We need a facing for the control panel of an outdoor robotic mower, round its keys and display. Take the middle of the display window as datum, in mm. The lens there is 21 long and 66 wide with 4 mm corners, and stands 0.5 above the panel's flat floor. Four keys, 12 long and 15 wide with 3 mm corners, have their centres 25.5 ahead of the datum, at 9.5 and 28.5 to each side. They stand 1 above the floor and move down when pressed. The flat floor runs from 20 behind the datum to 58 ahead, and 42 to each side. Fingers, rain and sun act on the facing; it carries no other load. Yearly need: 30,000.

A flat facing with five openings is a sheet part, so I cut it from self-adhesive PET on a steel-rule die. The PET is a UV-stabilised grade, as plain film turns brittle in the sun. At 0.5 mm thick it finishes level with the lens and leaves the keys 0.5 mm proud, where a finger finds them.

The key openings are 13 × 16 mm with 3.5 mm corners, 0.5 mm larger than the keys on each side. A steel rule cuts to about ±0.25 mm and the film can shift 0.2 mm round the lens, so an edge can come 0.45 mm nearer to a key. With a gap of only 0.1 mm it could lie 0.35 mm over the key and jam it. The lens gets 0.2 mm all round. Between neighbouring keys a strip of 3 mm remains, enough to stick down.

The outline is 55 × 80 mm with 6 mm corners. It stays 1.5 mm short of the floor's rear edge and 2 mm short of its sides, so a film laid slightly askew doesn't climb the walls and lift.

The part in build123d (millimetres):

```python
"""Keypad film. Its underside is at z = 0 and x runs to the rear; the middle of the display window, the brief's datum, is at x = -72.5."""

from build123d import *

KEY_X, KEY_PITCH, KEY_SIZE = -98, 19, (12, 15)
WINDOW_X = -72.5
WINDOW_SIZE = (21, 66)
FILM_X, FILM_SIZE, FILM_T = -81.5, (55, 80), 0.5


def key_spots():
    return [(KEY_X, KEY_PITCH * (k - 1.5)) for k in range(4)]


with BuildPart() as film:
    with BuildSketch():
        with Locations((FILM_X, 0)):
            RectangleRounded(*FILM_SIZE, 6)
        with Locations(*key_spots()):
            RectangleRounded(KEY_SIZE[0] + 1, KEY_SIZE[1] + 1, 3.5, mode=Mode.SUBTRACT)  # room for the die's error and the film's shift
        with Locations((WINDOW_X, 0)):
            RectangleRounded(WINDOW_SIZE[0] + 0.4, WINDOW_SIZE[1] + 0.4, 4.2, mode=Mode.SUBTRACT)
    extrude(amount=FILM_T)

result = film.part
```
